When power fails, this pin rises by 3 mm and stops a steel star on a robot's motor shaft. The star's arms strike it sideways with up to 1.5 kN. Yearly need: 24,000.

Heights are from the housing's floor, with the pin held down:
- A hardened bush, 8 mm bore, guides it from −8.5 to 1.5.
- The star turns between 3.5 and 5.5. Its arm tips come within 2.1 mm of the pin's axis and must pass freely while the pin is down.
- A solenoid's flat foot, 7 mm across, pushes on the pin's top at 12.6.
- A coil spring, 4.5 mm outside, stands on the bush's seat at −8.5. It must be 8 mm long with the pin down, when it pushes with only 0.56 N.

The pin must still slide after many stops. It runs dry.

One pin has to let the star pass when down and block it when up. So it has a 3 mm stem, 0.6 mm clear of the arm tips, above a thick collar. Raised by 3 mm, the collar reaches up to the star's top face.

The collar is 7.5 mm across and the shank 7.94 mm. A dent from a stop therefore stays clear of the bush when the pin goes down again. The shank has 0.03 mm radial play.

A 5.5 mm hollow from below takes the spring at its 8 mm length and brings the pin down to about 3 g, which suits so weak a spring. The blow lands 3 mm above the bush: 1500 × 3 / 37.8 = 119 MPa in the hollow shank.

Heading forms stem, collar and hollow with little waste, which pays at 24,000 a year. 16MnCr5 forms well and is then case-hardened, and the shank is ground.

The part in CadQuery (millimetres):

```python
"""Brake pin. Guided by its bush alone and lifted by its own spring; the plunger's flat foot only pushes on its tip."""

import cadquery as cq

BRAKE_STROKE = 3
PIN_D = 8
PIN_PLAY = 0.03
PIN_SHANK = 8
PIN_COLLAR_D = 7.5
PIN_COLLAR = 2.5
PIN_STEM_D = 3
PIN_HOLLOW_D = 5.5
PIN_BUSH_DEPTH = 8.5
PIN_SPRING_FITTED = 8
BOARD = 1.6
LOWER_POST = 15


def section(corners):
    """A half section through corners (r, z); a third number rounds the corner, or chamfers it if it is negative."""
    points = [tuple(c[:2]) for c in corners]
    half = cq.Sketch().polygon(points + points[:1])
    for r, z, size in (c for c in corners if len(c) > 2):
        corner = half.reset().vertices(cq.selectors.NearestToPointSelector((r, z, 0)))
        half = corner.fillet(size) if size > 0 else corner.chamfer(-size)
    return half.reset()


PLUNGER_FOOT = -BRAKE_STROKE - 1
PIN_STEM = LOWER_POST + BOARD + PLUNGER_FOOT


def brake_pin_profile(stock=0):
    """From the housing's floor, held down; with `stock` on the shank, which is ground. The collar is thinner than the shank, so that no dent in it reaches the bush."""
    shank, collar, hollow, seat = PIN_D / 2 - PIN_PLAY + stock, PIN_COLLAR_D / 2, PIN_HOLLOW_D / 2, PIN_SPRING_FITTED - PIN_BUSH_DEPTH
    return [(0, seat), (hollow, seat, 0.5), (hollow, -PIN_SHANK), (shank, -PIN_SHANK, -0.3 - stock), (shank, -stock), (collar, 0.2), (collar, PIN_COLLAR, 0.4),
            (PIN_STEM_D / 2, PIN_COLLAR, 0.5), (PIN_STEM_D / 2, PIN_STEM, 0.8), (0, PIN_STEM)]


pin = cq.Workplane("XZ").placeSketch(section(brake_pin_profile())).revolve(360, (0, 0, 0), (0, 1, 0))

result = pin
```
